Design the housing section round a servo motor's stator. Z = 0 is its front joint, Z = 31.5 its rear joint; angles run from +X.

- Stack: 74.1 mm outside, from Z = 6 to 24. Its end insulation, 70 mm across, reaches 1.6 mm further forward, with a notch 2.9 mm wide at 188 degrees, open outward from radius 33.7. The winding reaches Z = -0.4 within radius 33.2.
- Front neighbour: 74 H7 bore, 5 mm deep. Rear neighbour: 73.98 mm spigot, 4.5 mm long, with its own O-ring.
- At both joints a 2 mm pin stands up to 3.5 mm out, at radius 39.6, 202 degrees.
- Four M3 screws run through at radius 41, from 30 degrees, every 90.
- Outside: 80 mm square. M6 heads, 10 mm across, need room in the corners at radius 45.

It carries 1.91 N m and 34 W of heat, at about 80 °C, and must keep out water (IP67). 20,000 a year.

Heat and grip decide this piece. A380 conducts well and die-casts to the outline, corner recesses included; their 6 mm radius clears the M6 heads by at least 0.7 mm.

The bore is turned to 74 mm from the rear down to a ledge at Z = 6, and the frame is shrunk over the stack. The 0.1 mm of interference stresses the wall by 71,000 × 0.1 / 74 = 96 MPa on average. The pull is much the same all round, and the wall, about 4 mm on average, thins to 2 mm behind the corner recesses: up to 96 × 4 / 2 = 192 MPa there, over A380's yield of about 160. It may stretch a little there for good, but some 0.3% is far from the 3% at which it breaks. Warming by 60 °C takes back about 0.04 mm, so it still grips. The last 5 mm of the bore, left at 73.9 mm at first, take the rear spigot.

In front I turn a 74.08 mm spigot, 4.5 mm long, with a groove whose floor, 71.6 mm across, squeezes a 1.5 mm O-ring by a fifth. A cast key, 2.6 mm wide, enters the insulation's notch and clocks the stator.

Both joints get their final size only once the stack is in. The wall's swelling dies away only over about √(37 × 4) = 12 mm, and the front spigot starts 6 mm from the stack, the rear one 3 mm. I reckon on 0.03 to 0.05 mm more diameter at each: turned to size beforehand, the front spigot, with as little as 0.02 mm of play, can jam, and the rear one sits loose. So I leave 0.1 mm of diameter on the front spigot and in the last 5 mm of the bore, and have them turned to 73.98 and 74 mm after shrinking, with the winding covered against chips. After the swelling, 0.13 to 0.15 mm is left to turn off the spigot and 0.05 to 0.07 mm out of the bore. The frame goes on at about 200 °C, which opens it by 0.29 mm; the interference and the bore's narrower mouth take 0.2 mm of that, so the stack passes with 0.09 mm to spare.

Eight holes are cored from both ends, 5 mm wide and narrowing to 3.6 in the middle. Four pass the screws; four only thin the metal. Pin holes of 2.2 mm are drilled at both joints.

The part in FreeCAD (millimetres):

```python
"""Stator frame."""

import math
import FreeCAD as App
import Part
from FreeCAD import Vector

SQUARE = 80
HALF = SQUARE / 2
RIB = 26  # from the middle to the wall of a corner recess
RIB_R = 2
FRONT_RECESS_R = 6
FRAME_Z = 11
MIDDLE_Z = 42.5
FRAME_L = MIDDLE_Z - FRAME_Z
SEAM = 0.4  # chamfer at each seam
STOCK = 0.5  # on the castings' machined faces
DRAFT = 0.9
BOSS_DRAFT = 4
TIE_R = 41
TIE_ANGLE = 30
COVER_SCREW_ANGLE = 60
LARGE_REGISTER = 74
SPIGOT_L, SPIGOT_PLAY, SPIGOT_WALL, REGISTER_L = 4.5, 0.02, 3, 5  # h6 in H7: 0.02 to 0.07 of play
FIT_STOCK = 0.1  # of diameter, left on the spigot and in the rear register, and turned off once the frame is shrunk on the stack
GLAND_AT = 1.2
GLAND_W = 2
GLAND_DEEP = 1.2
LEAD_IN = 0.4
PIN_HOLE_D = 2.2
PIN_HOLE_DEEP = 4
PIN_R, PIN_ANGLE = 39.6, 202
STACK_Z = 17
SLOTS = 12
SLOT_PITCH = 360 / SLOTS
STATOR_TURN = -7  # the stator's turn about the axis, which brings the key to 188 degrees
STACK_KEY_ANGLE = 180
STACK_KEY_R = 34
STACK_KEY_W = 2.6

ORIGIN = Vector(0, 0, 0)
X_AXIS = Vector(1, 0, 0)
Z_AXIS = Vector(0, 0, 1)


def lean(height, degrees):
    return height * math.tan(math.radians(degrees))


def polar(r, degrees):
    return r * math.cos(math.radians(degrees)), r * math.sin(math.radians(degrees))


def spaced(count, first=0):
    return [first + k * 360 / count for k in range(count)]


def swung(point, degrees):
    """A corner (x, y, radius) turned about the axis."""
    v = App.Rotation(Z_AXIS, degrees).multVec(Vector(point[0], point[1], 0))
    return (v.x, v.y, *point[2:])


def outline(corners, z=0):
    """A wire through corners (x, y) or (x, y, radius)."""
    points = [Vector(c[0], c[1], z) for c in corners]
    bends = []
    for i, corner in enumerate(corners):
        p = points[i]
        if len(corner) == 2:
            bends.append((p, None, p))
            continue
        radius = corner[2]
        u = (points[i - 1] - p).normalize()
        v = (points[(i + 1) % len(points)] - p).normalize()
        half_angle = u.getAngle(v) / 2
        setback = radius / math.tan(half_angle)
        middle = p + (u + v).normalize() * (radius / math.sin(half_angle) - radius)
        bends.append((p + u * setback, middle, p + v * setback))
    edges = []
    for i, (start, middle, end) in enumerate(bends):
        edges.append(Part.LineSegment(bends[i - 1][2], start).toShape())
        if middle is not None:
            edges.append(Part.Arc(start, middle, end).toShape())
    return Part.Wire(edges)


def revolved(corners):
    """A half section of corners (r, z), revolved about the axis."""
    wire = outline(corners)
    wire.rotate(ORIGIN, X_AXIS, 90)
    solid = Part.Face(wire).revolve(ORIGIN, Z_AXIS, 360)
    if solid.Volume < 0:
        solid.reverse()
    return solid


def body_outline(recess_r, z, inset=0.0):
    """The square with its four recessed corners, set in all round by inset."""
    half, rib = HALF - inset, RIB - inset
    corner = [(half, rib, RIB_R - inset), (rib, rib, recess_r + inset), (rib, half, RIB_R - inset)]
    return outline([swung(c, a) for a in spaced(4) for c in corner], z)


def spigot(d, z, way):
    """From the shoulder at z along a spigot, over its O-ring groove, to its end."""
    r = (d - SPIGOT_PLAY + FIT_STOCK) / 2
    steps = [(r, 0), (r, GLAND_AT), (d / 2 - GLAND_DEEP, GLAND_AT), (d / 2 - GLAND_DEEP, GLAND_AT + GLAND_W),
             (r, GLAND_AT + GLAND_W), (r, SPIGOT_L - LEAD_IN), (r - LEAD_IN, SPIGOT_L)]
    return [(x, z + way * h) for x, h in steps]


def spigot_cut(d, z, way):
    """What is turned off a seam face and its spigot."""
    tip, far, inner = z + way * SPIGOT_L, z + way * (SPIGOT_L + 1), d / 2 - SPIGOT_WALL - 1
    return revolved([(SQUARE, z), *spigot(d, z, way), (inner, tip), (inner, far), (SQUARE, far)])


def register(d, z, way, length=REGISTER_L):
    """From a seam face at z into the bore that takes a spigot."""
    return [(d / 2 + LEAD_IN, z), (d / 2, z + way * 2 * LEAD_IN), (d / 2, z + way * length)]


def cast_block(recess_r, length):
    """A length of the body as cast: parted at its wide end, drafted toward the other, and chamfered there for the seam."""
    slope = lean(length, DRAFT)
    ends = [(length + STOCK, 0), (SEAM, slope), (-STOCK, slope + SEAM + STOCK)]
    return Part.makeLoft([body_outline(recess_r, z, inset) for z, inset in ends], True, True)


def stack_key(r0, r1, angle, width, z, height):
    """A drafted key, standing on z."""
    wires = []
    for h, inset in ((0, 0), (height, lean(height, BOSS_DRAFT))):
        x0, x1, y = r0 + inset, r1 - inset, width / 2 - inset
        wires.append(outline([(x0, -y), (x1, -y), (x1, y), (x0, y)], z + h))
    return Part.makeLoft(wires, True, True).rotated(ORIGIN, Z_AXIS, angle)


def pin_hole(d, deep, z, way):
    """A blind hole for a spring pin, from the seam at z."""
    hole = revolved([(0, 0), (d / 2, 0), (d / 2, way * deep), (0, way * (deep + lean(d / 2, 31)))])
    return hole.translated(Vector(*polar(PIN_R, PIN_ANGLE), z))


TIE_ANGLES = spaced(4, TIE_ANGLE)
COVER_SCREW_ANGLES = spaced(4, COVER_SCREW_ANGLE)
TOOTH_ANGLES = spaced(SLOTS, SLOT_PITCH / 2)
MARKED_TOOTH = STATOR_TURN + TOOTH_ANGLES[0]
STACK_SEAT = STACK_Z - FRAME_Z
# The lead-in's mouth has its full size, the register behind it still has its stock
FRAME_BORE = [(LARGE_REGISTER / 2 + LEAD_IN, FRAME_L), *register(LARGE_REGISTER - FIT_STOCK, FRAME_L, -1)[1:],
              (LARGE_REGISTER / 2, FRAME_L - REGISTER_L), (LARGE_REGISTER / 2, STACK_SEAT), (LARGE_REGISTER / 2 - 2, STACK_SEAT)]
FRAME_HOLE_D, FRAME_HOLE_DRAFT, FRAME_NECK_Z = 5, 2.5, 2


def cast_stator_frame():
    """Four holes pass the tie screws, four core out the other ribs, and a key under the stack's seat clocks the stator."""
    bore, step, tip, rim = LARGE_REGISTER / 2 - 0.3, STACK_SEAT + STOCK, -SPIGOT_L - STOCK, LARGE_REGISTER / 2 - SPIGOT_WALL + 0.2
    frame = cast_block(FRONT_RECESS_R, FRAME_L)
    # The spigot as cast, solid to the axis
    frame = frame.fuse(Part.makeCylinder(LARGE_REGISTER / 2 + STOCK, -tip, Vector(0, 0, tip))).removeSplitter()
    frame = frame.cut(revolved([(0, tip), (rim, tip), (rim - 0.4, FRAME_NECK_Z), (bore - 1.3, FRAME_NECK_Z, 1), (bore - 1, step),
                                (bore - 0.7, step), (bore, FRAME_L + STOCK), (0, FRAME_L + STOCK)]))
    key = stack_key(STACK_KEY_R, bore - 0.3, MARKED_TOOTH + STACK_KEY_ANGLE, STACK_KEY_W, FRAME_NECK_Z, STACK_SEAT - FRAME_NECK_Z - 0.4)
    frame = frame.fuse(key).removeSplitter()
    deep = FRAME_L / 2 + STOCK
    for z, way in ((-STOCK, 1), (FRAME_L + STOCK, -1)):
        frame = frame.cut([Part.makeCone(FRAME_HOLE_D / 2, FRAME_HOLE_D / 2 - lean(deep, FRAME_HOLE_DRAFT), deep,
                                         Vector(*polar(TIE_R, a), z), Vector(0, 0, way))
                           for a in TIE_ANGLES + COVER_SCREW_ANGLES])
    return frame


frame = cast_stator_frame()
frame = frame.cut(revolved([(FRAME_BORE[-1][0], FRAME_L + 1), (SQUARE, FRAME_L + 1), (SQUARE, FRAME_L), *FRAME_BORE]))
frame = frame.cut(spigot_cut(LARGE_REGISTER, 0, -1))
for z, way in ((0, 1), (FRAME_L, -1)):
    frame = frame.cut(pin_hole(PIN_HOLE_D, PIN_HOLE_DEEP, z, way))

result = frame.removeSplitter()
Part.show(result)
```
